The gearbox of our crawler rests in saddles at its axles and would turn about them under drive. A single M12 bolt through an ear at its front stops that. We need the pieces that hold this bolt, one each side of the ear.

From the bolt's axis: the frame's rear crossmember, a 50 mm square steel tube with 8 mm corner radii, has its top face 33 mm below. It extends from 34 mm in front of the axis to 16 mm behind. The ear is 40 mm wide, with a 2.5 mm shim on each side. The gearbox wall stands 20 mm behind the axis.

At full torque the bolt carries 5.7 kN, shared by both pieces. It acts almost vertically, up when driving forward and down in reverse. Outdoor use; 400 pieces a year.

Each piece takes 2.9 kN, up or down, and only has to pass it 33 mm down to a steel tube. A flat S355 plate standing on the crossmember does this in its own plane, so I laser-cut it and weld its foot.

At 8 mm thick, the section through the bolt hole has about 22 mm of width left, or 180 mm²: 2.9 kN makes 16 MPa. Thickness is therefore chosen for welding and handling rather than strength.

The foot is 42 mm long and stays 5 mm inside the tube's front face and 3 mm inside its rear face. It rests on the 34 mm of flat between the tube's rounded corners; over these, gaps open to 0.6 mm at its front end and 1.8 mm at its rear end, and the weld must fill them. Even without the ends, 4 mm fillets along both sides of the flat have 2 x 34 x 2.8 = 190 mm² of throat, which 2.9 kN loads to 15 MPa. Behind the bolt the plate ends at 16 mm, clear of the gearbox wall by 4 mm. The front edge slopes from the long foot to the narrower head. A 13.5 mm hole lets the M12 bolt find the ear despite welding tolerance.

The model, in build123d:

```python
"""Nose cheek."""

import math
from build123d import *

END_Z = 247
SPROCKET_Y = 785
CROSS = 50
CROSS_Z = 267
CROSS_Y = (-385, 0, 490)
CROSS_TOP, CROSS_BACK = CROSS_Z + CROSS / 2, CROSS_Y[2] + CROSS / 2
THIN_PLATE = 8
M12_CLEAR = 13.5
EAR = (-286, 78)
EAR_R = 16


def chamfered(points):
    """The outline with its chamfers cut; radii stay marked."""
    out = []
    for before, p, after in zip(points[-1:] + points, points, points[1:] + points[:1]):
        if len(p) > 2 and p[2] > 0:
            out += [tuple(p[i] + (q[i] - p[i]) * p[2] / math.dist(p[:2], q[:2]) for i in (0, 1)) for q in (before, after)]
        else:
            out.append(p)
    return out


def outline(points, plane=Plane.XY):
    corners, runs = chamfered(points), []
    for before, p, after in zip(corners[-1:] + corners, corners, corners[1:] + corners[:1]):
        at = Vector(p[:2])
        if len(p) == 2:
            runs.append([at])
            continue
        a, b = ((Vector(q[:2]) - at).normalized() for q in (before, after))
        half, r = math.radians(a.get_angle(b) / 2), -p[2]
        runs.append([at + a * (r / math.tan(half)), at + (a + b).normalized() * (r / math.sin(half) - r), at + b * (r / math.tan(half))])
    edges = []
    for run, following in zip(runs, runs[1:] + runs[:1]):
        edges += [Edge.make_three_point_arc(*run)] if len(run) > 1 else []
        edges += [Edge.make_line(run[-1], following[0])] if (run[-1] - following[0]).length > 1e-6 else []
    face = Face(Wire(edges))
    return plane * (face if face.normal_at().Z > 0 else -face)


foot, front, back = CROSS_TOP - END_Z - EAR[1], CROSS_BACK - CROSS + 5 - SPROCKET_Y - EAR[0], CROSS_BACK - 3 - SPROCKET_Y - EAR[0]
with BuildPart() as cheek:
    with BuildSketch():
        add(outline([(front, foot), (back, foot), (EAR_R, -12, -10), (EAR_R, 19, -12), (front + 14, 19, -12)]))
        Circle(M12_CLEAR / 2, mode=Mode.SUBTRACT)
    extrude(amount=THIN_PLATE)

result = cheek.part
```
